This plate closes the underside of a small floor robot and carries its electrics. We need 20 a year.

Datum: centre of the frame's underside, X lengthwise. The frame is 500 x 360 mm, of 30 mm wide members. Their slots take M5 nuts along y = ±165 and x = ±235. The side members are broken for the wheel motors from x = -190 to -130 and from 130 to 190, so no screw can hold there. The floor is 20 mm below; keep 10 mm of that free, screw heads included.

M3 threads are needed on top for:
- circuit boards: x = -95.5, 25.5, 39.5 and 150.5, each at y = ±45.5
- battery wells: x = -55 and -20, at y = ±79 and ±137
- pump: (180, 66) and (214, 66)
- ink tank: (185.5, -70) and (185.5, -35)

A hand pushing a battery home presses with 50 N at y = ±108. The robot draws 40 W on average, and its electrics need air. The boards' solder sides face the plate, and the robot is carried by hand.

Solder sides above and a robot carried by hand both speak for plastic. I choose 6 mm ABS, cut on a router: about 1.1 kg, where aluminium of that thickness would be 2.8 kg. The battery push on a 100 mm wide strip spanning 300 mm gives about 3 MPa, which ABS carries easily.

The plate is 496 x 356 mm, 2 mm inside the frame all round. It leaves 14 mm to the floor. Twelve M5 screws hold it, ten along the sides and one at each end. Their heads sit in 11 mm counterbores 3 mm deep, so nothing hangs below the plate and 3 mm of ABS stays under each head.

Threads cut in ABS would wear with servicing, so all twenty M3 points are 4 mm holes for brass inserts. Ten slots, 50 x 6 mm, let air in, five toward each end on the centre line.

The model, in build123d:

```python
"""Bottom plate. Its underside lies at z = 0, so the brief's datum, the frame's underside, is at z = 6."""

from functools import cache
from build123d import *

CLEAR = {2.5: 2.7, 3: 3.4, 4: 4.5, 5: 5.5, 6: 6.6}
HEAT_INSERT = (3, 4, 5)  # thread, hole, length
FRAME_L = 500
FRAME_W = 360
MEMBER_W = 30
SIDE_Y, END_X = (FRAME_W - MEMBER_W) / 2, (FRAME_L - MEMBER_W) / 2
BOTTOM_T = 6
BOTTOM_INSET = 2
BOTTOM_BORE, BOTTOM_SEAT = 11, 3  # the screws' heads lie sunk on a flat floor
BOTTOM_SIDE_SCREWS = [(x, s * SIDE_Y) for x in (-220, -90, 0, 90, 220) for s in (-1, 1)]
BOTTOM_END_SCREWS = [(s * END_X, 0) for s in (-1, 1)]
VENTS = [(x + 10 * k, 0) for x in (-200, 160) for k in range(5)]
VENT_L, VENT_W = 50, 6
PACK_Y = 108
WELL_SCREWS = [(x, y) for x in (-55, -20) for y in (-29, 29)]
FILLER_AT = (204, -125)
TANK_FEET = [(-18.5, 55), (-18.5, 90)]
BOARD_EDGE = 4.5
POWER_BOARD, POWER_AT = (120, 100), (95, 0)
CONTROL_BOARD, CONTROL_AT = (130, 100), (-35, 0)
PUMP_AT = (197, 66)
PUMP_HOLES = [(-17, 0), (17, 0)]
UNDER = (Align.CENTER, Align.CENTER, Align.MAX)
CUT = Mode.SUBTRACT


def shifted(points, by):
    return [(x + by[0], y + by[1]) for x, y in points]


def board_holes(size):
    return [(a * (size[0] / 2 - BOARD_EDGE), b * (size[1] / 2 - BOARD_EDGE)) for a in (-1, 1) for b in (-1, 1)]


def facing(point, way=(0, 0, 1)):
    """A place whose Z points the given way: out of a hole, or from a screw's seat to its head."""
    return Plane(point, z_dir=way).location


def on_level(points, z, way=(0, 0, 1)):
    return [facing((x, y, z), way) for x, y in points]


def drilled(places, d, depth):
    with Locations(*places):
        Cylinder(d / 2, depth, align=UNDER, mode=CUT)


BOARD_POSTS = shifted(board_holes(POWER_BOARD), POWER_AT) + shifted(board_holes(CONTROL_BOARD), CONTROL_AT)
WELL_FEET = [p for s in (-1, 1) for p in shifted(WELL_SCREWS, (0, s * PACK_Y))]
PUMP_SCREWS, TANK_SCREWS = shifted(PUMP_HOLES, PUMP_AT), shifted(TANK_FEET, FILLER_AT)
BOTTOM_INSERTS = BOARD_POSTS + PUMP_SCREWS + TANK_SCREWS + WELL_FEET


@cache
def bottom_blank():
    with BuildSketch() as blank:
        RectangleRounded(FRAME_L - 2 * BOTTOM_INSET, FRAME_W - 2 * BOTTOM_INSET, 3)
        with Locations(*VENTS):
            SlotOverall(VENT_L, VENT_W, rotation=90, mode=CUT)
    return blank.sketch


@cache
def make_bottom_plate():
    with BuildPart() as plate:
        extrude(bottom_blank(), BOTTOM_T)
        with Locations(*on_level(BOTTOM_SIDE_SCREWS + BOTTOM_END_SCREWS, 0, (0, 0, -1))):
            CounterBoreHole(CLEAR[5] / 2, BOTTOM_BORE / 2, BOTTOM_T - BOTTOM_SEAT)
        drilled(on_level(BOTTOM_INSERTS, BOTTOM_T), HEAT_INSERT[1], BOTTOM_T)
    return plate.part


result = make_bottom_plate()
```
